Guests take drinks from this tray, which a reception robot carries in front of its belly, 100 robots a year; it must hold 3 kg and four 80 mm glasses side by side, and be wiped clean. Seen from above, with the base's middle as datum, it is glued to two level supports 78 mm wide, centred 70 mm either side and reaching from 109 to 230 mm ahead, and a latch takes a flat of 30 by 40 mm between them; the belly behind it bulges to 101 mm ahead in the middle and falls back to about 65 mm at 112 mm either side. Someone may lean on the middle of its front edge with 100 N.

A shallow dish is the simplest shape to vacuum-form, so the tray is a single ABS sheet, formed upside down and sawn off at its rim. Forming stretches it to about 1.4 times the area of the tray's mouth, which would leave 3 mm sheet 2.1 mm thick on average. So it starts as 4 mm sheet: the floor, which touches the mould first, must keep 3 mm, while the walls come out thinner than modelled, at about 2 mm. The walls have 3° of draft, and the floor meets them in a 7 mm outside radius, which forms evenly and wipes clean.

At 402 mm wide it takes four 80 mm glasses with room for fingers. The rear edge is hollowed by 34 mm over a width of 224 mm, so the tray sits close to the belly without touching it.

The front edge stands 303 mm ahead, 73 mm beyond the supports. Leaning there bends the tray with 100 × 73 = 7.3 N m. The side walls stand 90 mm outside the supports and help little, so the floor is reckoned alone, over the supports' two front edges of 78 mm: 7300 / (156 × 3² / 6) = 31 MPa. ABS yields at about 40 MPa, so the floor holds, but with little to spare, and must not come out thinner than 3 mm. The floor stays flat underneath for the supports and the latch.

The model, in CadQuery:

```python
"""Tray."""

import cadquery as cq

WALL = 3
TRAY_W, TRAY_Y, TRAY_Z, TRAY_R, TRAY_DRAFT = 402, (-303, -72), (729, 759), 35, 3
HOLLOW_W, HOLLOW_Y = 224, -106


def tray_body(inset):
    """The tray's outer shape, drawn in by inset. It is open at z = 0."""
    (front, back), x = TRAY_Y, TRAY_W / 2
    profile = (
        cq.Workplane("XY")
        .polyline([(HOLLOW_W / 2, back), (x, back), (x, front), (-x, front), (-x, back), (-HOLLOW_W / 2, back)])
        .threePointArc((0, HOLLOW_Y), (HOLLOW_W / 2, back))
        .close()
    )
    face = cq.Face.makeFromWires(profile.val())
    outline = face.fillet2D(TRAY_R, face.Vertices()).outerWire()
    if inset:
        outline = outline.offset2D(-inset)[0]
    return (
        cq.Workplane("XY")
        .add(outline)
        .toPending()
        .extrude(-(TRAY_Z[1] - TRAY_Z[0] - inset), taper=TRAY_DRAFT)
        .faces("<Z")
        .edges()
        .fillet(7 - inset)
    )


result = tray_body(0).cut(tray_body(WALL))
```
